A small diaphragm pump hangs behind the plastic tank of a spraying drone. Design what carries it. Datum: the aircraft's centre line, y forward, z = 0 on the tank's flat deck.

- The deck has four M4 inserts at x = ±22, y = -124 and y = -146. As the tank shrinks unevenly, each may stray 0.6 mm.
- The tank's rear face reaches back to y = -176.
- The pump's mounting face stands upright at y = -186, with M4 through-holes at x = ±31, z = -26 and z = -60. Nuts and bolt ends need room in front of it.
- The pump weighs 0.39 kg; its centre lies about 30 mm behind that face. It vibrates whenever it runs, and landings reach 3 g.
- Spray, fertiliser and rain.
- 3,000 a year.

Deck and pump face are at right angles, so one sheet with one bend joins them. It is 2.5 mm aluminium, laser-cut, bent and anodised, 76 mm wide. At this volume a press tool is not needed.

The upper leg lies on the deck and runs back past the tank's edge. The other hangs 69 mm down, its rear face at y = -186. That leaves 7.5 mm to the tank for the nuts.

A 3 g landing loads it with 0.39 x 9.81 x 3 = 11.5 N. At the rear pair of screws, 70 mm from the pump's centre, that bends the sheet with 0.8 N m. Less the two holes, the section there sees about 12 MPa, low enough to live with the vibration.

The four deck holes are 5.5 mm for M4 screws, so each insert can stray 0.75 mm. Washers bridge them.

The part in build123d (millimetres):

```python
"""Pump bracket. z = 0 is the tank's deck."""

import math
from build123d import *

TANK_Z = 205
CLEAR = {3: 3.4, 4: 4.5}  # clearance holes by thread
DECK_Z = 48
SHOULDERS = (  # outline on the right side, height
    (((76, -112), (120, -120), (143, -94), (143, -26), (76, -26)), 85),
    (((76, 26), (143, 26), (143, 100), (120, 130), (76, 130)), 85),
    (((38, -167), (54, -163), (106, -146), (116, -108), (38, -108)), 62),
)
SPARE_INSERTS = (106, 76)  # on the shoulders
PLATE_SCREWS = ((0, -100), (0, 102), (0, -30), (0, 32))
PUMP_Y, PUMP_Z, PUMP_FOOT = -216, 181, 30  # the pump's ports lie at this height
PUMP_SCREWS = (31, (12, 46))
HANGER_W, HANGER_T, HANGER_SCREWS, HANGER_BEND = 76, 2.5, (22, (-146, -124)), 3
HANGER_HOLE = 5.5  # wide, under washers: the tank's inserts stray with its shrinkage
ADD = Mode.ADD
CUT = Mode.SUBTRACT
Y = Vector(0, 1, 0)
Z = Vector(0, 0, 1)
ON_FLOOR = (Align.CENTER, Align.CENTER, Align.MIN)


def tan(angle):
    return math.tan(math.radians(angle))


def four(x, y):
    return [(x, y), (-x, y), (-x, -y), (x, -y)]


def at_level(points, z):
    return [(x, y, z) for x, y in points]


def facing(at, way):
    return Plane(origin=at, z_dir=way).location


def pegs(points, way, d, length, slope=0, mode=ADD):
    """A round boss from each point along way, narrowing by slope degrees."""
    with Locations(*[facing(p, way) for p in points]):
        if slope:
            Cone(d / 2, d / 2 - length * tan(slope), length, align=ON_FLOOR, mode=mode)
        else:
            Cylinder(d / 2, length, align=ON_FLOOR, mode=mode)


def holes(points, way, d, depth, slope=0):
    pegs(points, way, d, depth, slope, CUT)


TANK_INSERTS = [
    *at_level(four(*SPARE_INSERTS), SHOULDERS[0][1]),
    *at_level(PLATE_SCREWS, DECK_Z),
    *((side * HANGER_SCREWS[0], y, DECK_Z) for y in HANGER_SCREWS[1] for side in (1, -1)),
]
HANGER_FACE = PUMP_Y + PUMP_FOOT
HANGER_END = HANGER_SCREWS[1][-1] + 9
HANGER_DROP = PUMP_Z + PUMP_SCREWS[1][0] - 9 - TANK_Z - DECK_Z
PUMP_BOLTS = [(side * PUMP_SCREWS[0], PUMP_Z + z) for z in PUMP_SCREWS[1] for side in (1, -1)]

inner = HANGER_FACE + HANGER_T
with BuildPart() as piece:
    with BuildSketch(Plane.YZ) as section:
        Polygon((HANGER_END, 0), (HANGER_END, HANGER_T), (HANGER_FACE, HANGER_T), (HANGER_FACE, HANGER_DROP), (inner, HANGER_DROP), (inner, 0), align=None)
        fillet(section.vertices().sort_by_distance((inner, 0))[0], HANGER_BEND)
        fillet(section.vertices().sort_by_distance((HANGER_FACE, HANGER_T))[0], HANGER_BEND + HANGER_T)
    extrude(amount=HANGER_W / 2, both=True)
    holes([(x, y, 0) for x, y, z in TANK_INSERTS[-4:]], Z, HANGER_HOLE, HANGER_T)
    holes([(x, HANGER_FACE, z - TANK_Z - DECK_Z) for x, z in PUMP_BOLTS], Y, CLEAR[4], HANGER_T)

result = piece.part
```
